A 6 kg bench shaker needs a removable floor that covers its belt drive and wiring and comes off for service. Measured from the centre of the shaking platform's orbit, with y to the rear, the enclosure's opening is 264 mm wide, ends at y 92 with 10 mm corner radii, and is closed in front by an arc of 239.8 mm radius about (0, 82.8) with 21 mm corner radii; the floor's top face lies level with the enclosure's lower edge, against four M4 threaded pillars at (±118, 71) and (±118, -77), with a 20 mm rubber foot under each. Each foot carries about 15 N, the nearest moving part is 8 mm above, the underside gets wiped with ethanol, and we build 1,500 instruments a year.

The feet stand directly under the pillars, so the weight passes straight through the floor and hardly bends it. A flat sheet is enough, with no ribs or folded rim.

I use 1.5 mm DC01 steel, laser cut and powder coated. Steel also puts about 0.7 kg at the lowest point of a machine that shakes (61,700 mm² x 1.5 mm x 7.85 g/cm³). A moulded floor would need its own tool and give little of that mass.

The outline follows the enclosure's opening, 0.5 mm smaller all round, and so stays well inside the outer wall. Four 4.5 mm holes leave 0.5 mm of play for M4 screws. Each screw holds foot and floor together, so four screws open the whole underside.

The model, in OpenSCAD:

```openscad
// Bottom plate.

$fn = 96;

WALL = 3;
SHEET = 1.5;
M4_CLEAR = 4.5;
eps = 0.01;

function both_sides(points) = [for (p = points, side = [-1, 1]) [side * p[0], p[1]]];

WIDTH = 270;
REAR = 95;
SHOULDER = -119;
NOSE = -160;
REAR_R = 13;
FRONT_R = 24;
PILLARS = both_sides([[118, 71], [118, -77]]);

// Front arc, through both shoulders and the nose
NOSE_R = (pow(WIDTH / 2, 2) + pow(SHOULDER - NOSE, 2)) / (2 * (SHOULDER - NOSE));
NOSE_Y = NOSE + NOSE_R;

module housing_plan(inset) {
    // Centre of the front corner, tangent to the side and to the front arc
    front_x = WIDTH / 2 - FRONT_R;
    front_y = NOSE_Y - sqrt(pow(NOSE_R - FRONT_R, 2) - pow(front_x, 2));
    half_angle = asin(front_x / (NOSE_R - FRONT_R));
    r = NOSE_R - inset;
    steps = 48;

    hull() {
        for (p = both_sides([[WIDTH / 2 - REAR_R, REAR - REAR_R]]))
            translate(p) circle(r = REAR_R - inset);
        for (p = both_sides([[front_x, front_y]]))
            translate(p) circle(r = FRONT_R - inset);
        polygon([for (i = [-steps:steps])
            let (a = half_angle * i / steps)
            [r * sin(a), NOSE_Y - r * cos(a)]]);
    }
}

difference() {
    linear_extrude(height = SHEET)
        housing_plan(WALL + 0.5);
    for (p = PILLARS)
        translate([p[0], p[1], -eps])
            cylinder(h = SHEET + 2 * eps, d = M4_CLEAR);
}
```
